- Closes the back of a robot's wrist joint against dust and splashes. A fitter takes it off to reach plugs and brake release. 1,800 a year.
- z is the joint's axis, from the axis of the housing's port.
- Housing: Ø75.6, its rim sloped 14°, rising toward the port and crossing the axis at z = 29.6. The port, Ø74, runs into it with a 3 mm radius just under the rim.
- Gasket on the rim: foam 3 mm thick, to be squeezed to 2.
- Three posts, tapped M3 × 7, end at z = 55.4, radius 30.5, at 60°, 180° and 300° from the port. Button heads: Ø5.7, 1.65 high.
- Inside: a Ø69 board at z = 45.8 to 47.4, with plugs up to 54.8.
- Room: up to z = 70 and Ø90.
- It works beside people: no sharp edges, no proud screw heads. It sees knocks from hands and workpieces.

Knocks and a complex shape point to a tough moulded plastic, and 1,800 a year carry the mould. I choose PC-ABS with 2.1 mm of wall and 1° of draft.

The top lies at z = 61, which leaves 4 mm above the plugs. Its edge is rounded by 4.5 mm, with three flats between the screws.

The screws sit near the edge, so a closed recess would run into the rounding. It would hold water, and the 3.4 mm of plastic outside it could show a sink mark. I let notches 7.5 mm wide run out through the edge instead. They are 3.5 mm deep, so the heads stay below the top. Under each, 2.1 mm of plastic rests on its post. The posts take the screws' force and set how far the gasket is squeezed.

With plain rims, the notches would have sharp edges of about 90° where hands touch the cap. I round the rims by 0.5 mm, and the corners of the floors too, which leaves a flat 6.5 mm wide for each head. This is why the top's edge is rounded by 4.5 mm: it reaches 0.9 mm below the floors, where 4 mm would reach only 0.4 mm and have no room for the radius.

The lower edge follows the sloped rim. A wider lip of Ø80.8 reaches 1 mm down over the housing, so that splashes run off outside the gasket.

A plain lip would have a sharp lower edge, 76° at the back. And beside the port it would clear the housing's radius by only 0.1 mm, less than the 0.2 mm by which the cap can shift on its screws. A chamfer of 0.5 mm on the lip's lower edges, outside and inside, cures both: it leaves no angle there under 125°, and 0.4 mm at the port.

The part in CadQuery (millimetres):

```python
"""Small cap."""

import math
import cadquery as cq

CLEARANCE = {2: 2.4, 3: 3.4, 4: 4.5, 8: 9}
RIM_SLANT = 14  # of every cap, rising toward the port
BOARD_THICKNESS = 1.6
PLATE_THICKNESS = 4.76
GASKET_FITTED = 2


def around(count, start=0):
    return [start + 360 * k / count for k in range(count)]


def tan(degrees):
    return math.tan(math.radians(degrees))


screw = 3  # carries the joint's load

# Housing
barrel_d = 75.6
rim = 29.6  # where the slanted rim crosses the axis

# End plate, encoders and board, one above the other
plate_top = 17
pillar_r, pillar_angles = 30.5, around(3, 60)
pillar, spacer, post = 17, 7, 8  # bodies
spider = plate_top + pillar
spider_top = spider + PLATE_THICKNESS
board = spider_top + spacer
board_top = board + BOARD_THICKNESS
post_top = board_top + post

# Cap
cap_top = 61
cap_d, cap_lip_d = 75.2, 80.8  # below the top edge, and at the lip
cap_edge = 4.5  # reaches well below the notches' floors, to hold the radius of their rims
cap_wall = 2.1
cap_lip_height, cap_overlap = 6, 3
recess_d, recess_depth = 7.5, 3.5

FACET_R, FACET_SLOPE, FACET_ANGLES = 28, 30, around(3)  # the flats on the edge of a small cap, between its screws
DRAFT = 1
BLUNT = 0.5  # radius on the rims of a small cap's notches, and chamfer under the lip


def polar(r, angle, z=0):
    return cq.Vector(r * math.cos(math.radians(angle)), r * math.sin(math.radians(angle)), z)


def slanted(above=0):
    """The plane of a housing's rim, or one above it."""
    return cq.Plane((0, 0, rim + above), (1, 0, tan(RIM_SLANT)), (-tan(RIM_SLANT), 0, 1))


def slanted_circle(d, above):
    """Where a cylinder about the joint's axis meets a slanted plane."""
    return cq.Workplane(slanted(above)).ellipse(d / 2 * math.hypot(1, tan(RIM_SLANT)), d / 2).val()


def pillar_slots(z, reach, width):
    """Slots that run outward from the screws, ready to be extruded."""
    return (
        cq.Workplane("XY", origin=(0, 0, z))
        .polarArray(pillar_r + reach, pillar_angles[0], 360, len(pillar_angles))
        .slot2D(2 * reach + width, width)
    )


# How far the cap's lower edge lies above the housing's rim (below it, so negative)
lip = GASKET_FITTED - cap_overlap


def cap_facet(wall=0):
    """What a flat takes off the cap's edge, or with a wall off the room inside it."""
    slope = math.radians(FACET_SLOPE)
    plane = cq.Plane(
        (FACET_R, 0, cap_top),
        (math.cos(slope), 0, -math.sin(slope)),
        (math.sin(slope), 0, math.cos(slope)),
    )
    return cq.Workplane(plane).workplane(offset=-wall).rect(60, 60).extrude(20)


def cap_dome(above, wall=0):
    """The cap's skirt and top down to a slanted plane, or with a wall the room in it."""
    r, top = cap_d / 2 - wall, cap_top - wall
    dome = (
        cq.Workplane("XZ")
        .polyline([(0, 0), (r + top * tan(DRAFT), 0), (r, top), (0, top)])
        .close()
        .revolve(360, (0, 0, 0), (0, 1, 0))
        .edges(">Z")
        .fillet(cap_edge - wall)
    )
    for angle in FACET_ANGLES:
        dome = dome.cut(cap_facet(wall).rotate((0, 0, 0), (0, 0, 1), angle))
    return dome.cut(cq.Workplane(slanted(above)).rect(120, 120).extrude(-60))


def cap_skin():
    skin = cap_dome(lip + 1).union(
        cq.Solid.makeLoft(
            [
                slanted_circle(cap_lip_d - 2 * BLUNT, lip),
                slanted_circle(cap_lip_d, lip + BLUNT),
                slanted_circle(cap_lip_d - 0.16, lip + cap_lip_height - 2.2),
                slanted_circle(cap_d - 1, lip + cap_lip_height + 0.5),
            ],
            True,
        )
    )
    # a notch that runs out through the edge
    recesses = pillar_slots(cap_top - recess_depth, recess_d, recess_d).extrude(recess_depth + 1, taper=-3 * DRAFT)
    # round the floor's corners, so that the rim is one smooth line
    recesses = recesses.faces("<Z").edges().fillet(BLUNT)
    # the radius runs on from the top along the whole rim
    screws = [polar(pillar_r, angle, cap_top) for angle in pillar_angles]
    return (
        skin.cut(recesses)
        .edges(">Z")
        .filter(lambda e: any((e.Center() - s).Length < recess_d for s in screws))
        .fillet(BLUNT)
    )


def cap_room():
    """The inside of a cap with its gasket seat, screw bosses and holes"""
    boss = recess_d / 2 + cap_wall - 0.4
    room = cap_dome(lip, cap_wall).union(
        cq.Solid.makeLoft(
            [
                slanted_circle(barrel_d + 1.5 + 2 * (1 + BLUNT), lip - 1),
                slanted_circle(barrel_d + 1.5, lip + BLUNT),  # the chamfer clears the port's radius
                slanted_circle(barrel_d + 1.2, GASKET_FITTED),
            ],
            True,
        )
    )
    bosses = pillar_slots(post_top, boss, 2 * boss).extrude(cap_top - post_top, taper=-3 * DRAFT)
    holes = (
        cq.Workplane("XY", origin=(0, 0, post_top))
        .polarArray(pillar_r, pillar_angles[0], 360, len(pillar_angles))
        .circle(CLEARANCE[screw] / 2)
        .extrude(cap_top - recess_depth - post_top)
    )
    return room.cut(bosses).union(holes)


result = cap_skin().cut(cap_room())
```
